In a wafer coater's spindle this part hangs the motor in its tubular frame, holds the upper bearing, centres the cup's base plate and keeps motor heat from the wafer with 23 °C water, up to 1 l/min, led in and out at the front. From the spindle's axis and the frame's top face, with angles counted anticlockwise from the right, seen from above: the frame is 124 mm across, with four M5 threads on a 113 mm circle from 45°; the motor housing ends level with it, with an 85.05 mm bore and four M4 threads on a 92.5 mm circle from 0°; the 42 × 12 mm bearing stands 0 to 12 mm up, under a wave washer giving 100 N at 1.5 mm, round a 20 mm shaft that narrows to 19 mm above it; the base plate lies 17 mm up, with a 40 mm recess 2 mm deep and four M4 screws on a 108 mm circle from 12°. A lift yoke of 132 mm bore, cut away from 46 mm in front of the axis, passes outside, torque peaks at 6.7 N·m, and 200 are needed a year.

One aluminium disc can do all four jobs, and aluminium takes the motor's heat to the water well. It is turned, 124 mm across and 17 mm thick, which leaves the yoke 4 mm all round.

An 85 mm spigot below enters the motor housing. It and the 42 mm bearing seat are cut in one chucking, because any error between them would tilt the shaft. The seat is 1.5 mm deeper than the bearing's top, so the wave washer works at its 100 N. A 39.94 mm spigot on top centres the base plate.

Water runs round three sides of the bearing through three 4.2 mm drillings, each 83 mm deep, 6.9 mm from the bearing's seat. The M5 ports' tapping holes guide the gun drill, and a plug closes the cross drilling. At 1 l/min the water carries 4,186 / 60 = 70 W for each kelvin. Two flats at the front seat the elbows. Screw heads are sunk, so the base plate lies flat.

The model, in build123d:

```python
"""Motor flange. Carries the upper bearing and centres the cup base; tempered water runs round it through three drillings.

The frame's top face lies at z = 150, and the front looks along -y."""

from math import cos, radians, sin
from build123d import *

UP = (0, 0, 1)
DOWN = (0, 0, -1)
LEFT = (-1, 0, 0)
RIGHT = (1, 0, 0)
BACK = (0, 1, 0)
SIDES = (-1, 1)
CUT = Mode.SUBTRACT
STANDING = (Align.CENTER, Align.CENTER, Align.MIN)


def grid(xs, ys, zs):
    """Every point that the three coordinates, or lists of coordinates, give."""
    xs, ys, zs = (v if isinstance(v, (tuple, list)) else (v,) for v in (xs, ys, zs))
    return [(x, y, z) for x in xs for y in ys for z in zs]


def pair(half, centre=0):
    return (centre - half, centre + half)


def circle(d, count, start, z):
    return [(d / 2 * cos(radians(start + k * 360 / count)), d / 2 * sin(radians(start + k * 360 / count)), z) for k in range(count)]


CLEAR = {2: 2.2, 3: 3.4, 4: 4.5, 5: 5.5, 6: 6.6}
PITCH = {2: 0.4, 3: 0.5, 4: 0.7, 5: 0.8, 6: 1}
COUNTERBORE = {2: 4, 3: 6.5, 4: 8, 5: 10, 6: 11}
SINK = {3: 3.5, 4: 4.5, 5: 5.5, 6: 6.5}  # its depth
AIR_PORT = 5
PORT_DEPTH = 7
FRAME_OD = 124
FLANGE_Z, FLANGE_SPIGOT, SPIGOT_H, SHAFT_WAY = (150, 167), 40, 2, 21
FRAME_BOLTS = (113, 4, 45)
HOUSING_BOLTS = (92.5, 4, 0)
CUP_BASE_BOLTS = (108, 4, 12)
BEARING_OD = 42
BEARING_W = 12
PRELOAD_GAP = 1.5
STATOR_OD = 85
PASSAGE_D = AIR_PORT - PITCH[AIR_PORT]
WATER_X, WATER_Y, WATER_Z, WATER_RUN, PLUG_SEAT_D = 30, -50, 158, 83, 10
WATER_PORTS, WATER_PLUG = grid(pair(WATER_X), WATER_Y, WATER_Z), (49, WATER_X, WATER_Z)


def facing(point, way):
    """The place at a point whose z axis looks along way."""
    return Plane(origin=point, z_dir=way).location


def bosses(d, points, way, length, mode=Mode.ADD):
    with Locations(*[facing(p, way) for p in points]):
        Cylinder(d / 2, length, align=STANDING, mode=mode)


def holes(d, points, way, depth):
    bosses(d, points, way, depth, CUT)


def counterbores(thread, points, way, depth, sink=None):
    holes(CLEAR[thread], points, way, depth)
    holes(COUNTERBORE[thread], points, way, sink or SINK[thread])


def across(axis, at):
    """The sketch plane across an axis, and the axis. Sketch coordinates are y, z across X; x, z across Y; x, y across Z."""
    return {"X": (Plane.YZ.offset(at), RIGHT), "Y": (Plane.XZ.offset(-at), BACK), "Z": (Plane.XY.offset(at), UP)}[axis]


def outline(plane, corners):
    """A sketch through corners (u, v) or (u, v, radius)."""
    with BuildSketch(plane) as sketch:
        Polygon(*[c[:2] for c in corners], align=None)
        for u, v, radius in [c for c in corners if len(c) == 3]:
            fillet(sketch.vertices().sort_by_distance((u, v, 0))[0], radius)
    return sketch.sketch


def prism(axis, corners, span, mode=Mode.ADD):
    plane, way = across(axis, min(span))
    extrude(outline(plane, corners), amount=abs(span[1] - span[0]), dir=way, mode=mode)


def slab(axis, u, v, radius, span, mode=Mode.ADD):
    """A rectangle with round corners, extruded."""
    prism(axis, [(u[0], v[0], radius), (u[1], v[0], radius), (u[1], v[1], radius), (u[0], v[1], radius)], span, mode)


def turned(profile, mode=Mode.ADD):
    """A profile of (radius, z) corners, revolved about z."""
    revolve(outline(Plane.XZ, profile), Axis.Z, mode=mode)


foot, top = FLANGE_Z
roof, spigot, crown = foot + BEARING_W + PRELOAD_GAP, FLANGE_SPIGOT / 2 - 0.03, top + SPIGOT_H - 0.3
with BuildPart() as flange:
    turned([(BEARING_OD / 2 + 0.5, foot - 3), (STATOR_OD / 2 - 0.5, foot - 3), (STATOR_OD / 2, foot - 2.5), (STATOR_OD / 2, foot), (FRAME_OD / 2, foot), (FRAME_OD / 2, top), (spigot, top),
            (spigot, crown - 0.5), (spigot - 0.5, crown), (SHAFT_WAY / 2, crown), (SHAFT_WAY / 2, roof), (BEARING_OD / 2, roof), (BEARING_OD / 2, foot - 2.5)])
    for side in SIDES:
        slab("Z", pair(20, side * (WATER_X + 9)), (WATER_Y - 20, WATER_Y), 5.5, FLANGE_Z, CUT)  # seats of the water elbows
    holes(PASSAGE_D, WATER_PORTS, BACK, WATER_RUN)
    holes(AIR_PORT, WATER_PORTS, BACK, PORT_DEPTH)
    holes(PLUG_SEAT_D, [WATER_PLUG], RIGHT, 15)
    holes(PASSAGE_D, [WATER_PLUG], LEFT, WATER_RUN)
    holes(AIR_PORT, [WATER_PLUG], LEFT, PORT_DEPTH)
    counterbores(5, circle(*FRAME_BOLTS, top), DOWN, top - foot)
    counterbores(4, circle(*HOUSING_BOLTS, top), DOWN, top - foot)
    holes(4, circle(*CUP_BASE_BOLTS, top), DOWN, 8)

result = flange.part
```
